In a chemical cabinet a plastic suction tube drops over half a metre to each pump, free of any wall. It needs a support partway down, reaching back from the panel in front of it. Positions are y from the cabinet's front and z from the floor.

- Panel: polypropylene, rear face at y 610, top edge at z 735. It has a blind pocket, 45 mm wide, 10.2 mm high and 5.5 mm deep, centred at z 705.
- Tube: 12.7 mm outside, vertical, axis at y 788. It is sprung in from the rear after valves and pumps are fitted, and must come out again.
- Room: other tubes reach up to z 667; the back panel is at y 827.
- Load: the pump's pulses, five a second, push the tube with less than 1 N.
- Acid may drip on it; 15 to 40 °C.
- Two per cabinet, 50 a year.

A flat arm with an open slot is enough here: the tube is pushed in from the rear and can be pulled out the same way, without a clip or screw. The slot is 13 mm wide, so the 12.7 mm tube slides in with 0.3 mm of play, and its round end lies at the tube's axis.

The arm is routed from 10 mm polypropylene, like the panel, and welded to it. A 5 mm tenon fits the panel's pocket and sets the height. It is only 30 mm wide, so it doesn't set the place sideways: the arm is centred on the pocket before it is welded. At 48 mm the arm is just wider than the 45 mm pocket, so its shoulder covers it, by 1.5 mm at each end. That width also leaves 17.5 mm on each side of the slot.

It is stiff sideways. With 1 N at the tube, 178 mm from the panel, it gives 1 x 178³ / (3 x 1300 x 92,160) = 0.02 mm.

The arm ends at y 801. That leaves 26 mm to the back panel, room for the tube to pass behind the tip.

The model, in CadQuery:

```python
"""Riser stay: x from the arm's middle, y from the cabinet's front, z from the arm's underside, 700 above the floor."""

import cadquery as cq

WALL = 10
TENON = 30
TENON_L = 5
PANEL_Y = 600
PANEL_BACK = PANEL_Y + WALL
STAY_W = 48
RISER_Y = 788
TUBE_SLOT = 13
CUTTER_R = 4

stay = (
    cq.Workplane("XY")
    .moveTo(0, PANEL_BACK)
    .rect(STAY_W, RISER_Y + TUBE_SLOT - PANEL_BACK, centered=(True, False))
    .extrude(WALL)
)

tenon = (
    cq.Workplane("XY")
    .moveTo(0, PANEL_BACK - TENON_L)
    .rect(TENON, TENON_L, centered=(True, False))
    .extrude(WALL)
)

# The tenon's roots keep the cutter's radius.
stay = (
    stay.union(tenon)
    .edges("|Z")
    .edges(
        cq.selectors.BoxSelector(
            (-TENON / 2 - 1, PANEL_BACK - 1, 0),
            (TENON / 2 + 1, PANEL_BACK + 1, WALL),
        )
    )
    .fillet(CUTTER_R)
)

tube_slot = (
    cq.Workplane("XY")
    .center(0, RISER_Y + TUBE_SLOT)
    .slot2D(3 * TUBE_SLOT, TUBE_SLOT, 90)
    .extrude(WALL)
)

result = stay.cut(tube_slot)
```
